Dealers pull a mower's two batteries out through the back of its electrics box. A removable cover is needed for that opening, 300 a year.

Datum: the box's outer rear face, the centreline and the floor's underside.

- The opening is 250 mm wide. It runs from the wall's top edge, 249 mm up, down through a 15 mm chamfer and on to 18 mm forward of the rear face in the floor.
- M5 threads sit in the wall 137 mm either side of the centreline, at heights of 44 and 219 mm.
- The lid's skirt hangs 2 mm behind the rear face, down to 234 mm. Rain running off it must not get in.
- Climbing a 20° slope, the batteries lean on the cover through a foam block with about 40 N.

The cover has to close a wall, a chamfer and a strip of floor. One 1.5 mm DC01 sheet with two 45° bends follows all three from outside.

Only 2 mm is free under the lid's skirt, so 1.5 mm sheet slips in with 0.5 mm to spare. The cover's top edge stands at 244 mm, 10 mm up behind the skirt, and water from the lid runs down its outside.

At 296 mm wide it laps the wall by 23 mm on each side, which gives the screws a flat seat. Its lower flange reaches 16 mm past the opening under the floor. Four M5 screws through 5.5 mm holes hold it, far more than 40 N needs. Powder coating covers the cut edges against wet and salt.

The part in CadQuery (millimetres):

```python
"""Battery hatch. The batteries slide out behind it.
x points rearward and z up: the box's outer rear face is x = 540, the centreline y = 0 and the floor's underside z = 106."""

import math
import cadquery as cq

CLEAR = {3: 3.4, 4: 4.5, 5: 5.5, 6: 6.6, 8: 9, 10: 11, 12: 13.5}  # clearance holes
TUBE = 40
POST_X = 315
BOX_X = (POST_X + TUBE / 2, 540)
BOX_FLOOR = 106
BOX_WAIST = 355
BOX_T = 1.5
BOX_BEVEL = 15
HATCH_HALF, HATCH_LAP, HATCH_SCREWS = 125, 23, [(y, z) for y in (-137, 137) for z in (150, 325)]  # battery hatch


def tan(a):
    return math.tan(math.radians(a))


def corners(*spots):
    """Selects the edges across y that are nearest to two points (x, z)."""
    a, b = [cq.selectors.NearestToPointSelector((x, 0, z)) for x, z in spots]
    return a + b


rear, low, bevel = BOX_X[1] + BOX_T, BOX_FLOOR - BOX_T, BOX_BEVEL + BOX_T * (1 - tan(22.5))
outer = [(rear - bevel, low), (rear, low + bevel)]
inner = [(BOX_X[1], BOX_FLOOR + BOX_BEVEL), (BOX_X[1] - BOX_BEVEL, BOX_FLOOR)]

hatch = (
    cq.Workplane("XZ")
    .polyline([
        (rear - bevel - 20, low),
        *outer,
        (rear, BOX_WAIST - 5),
        (BOX_X[1], BOX_WAIST - 5),
        *inner,
        (rear - bevel - 20, BOX_FLOOR),
    ])
    .close()
    .extrude(HATCH_HALF + HATCH_LAP, both=True)
    .edges("|Y").edges(corners(*outer)).fillet(2 * BOX_T)
    .edges("|Y").edges(corners(*inner)).fillet(BOX_T)
)
screws = (
    cq.Workplane("YZ", origin=(rear + 5, 0, 0))
    .pushPoints(HATCH_SCREWS)
    .circle(CLEAR[5] / 2)
    .extrude(-10 - BOX_T)
)

result = hatch.cut(screws)
```
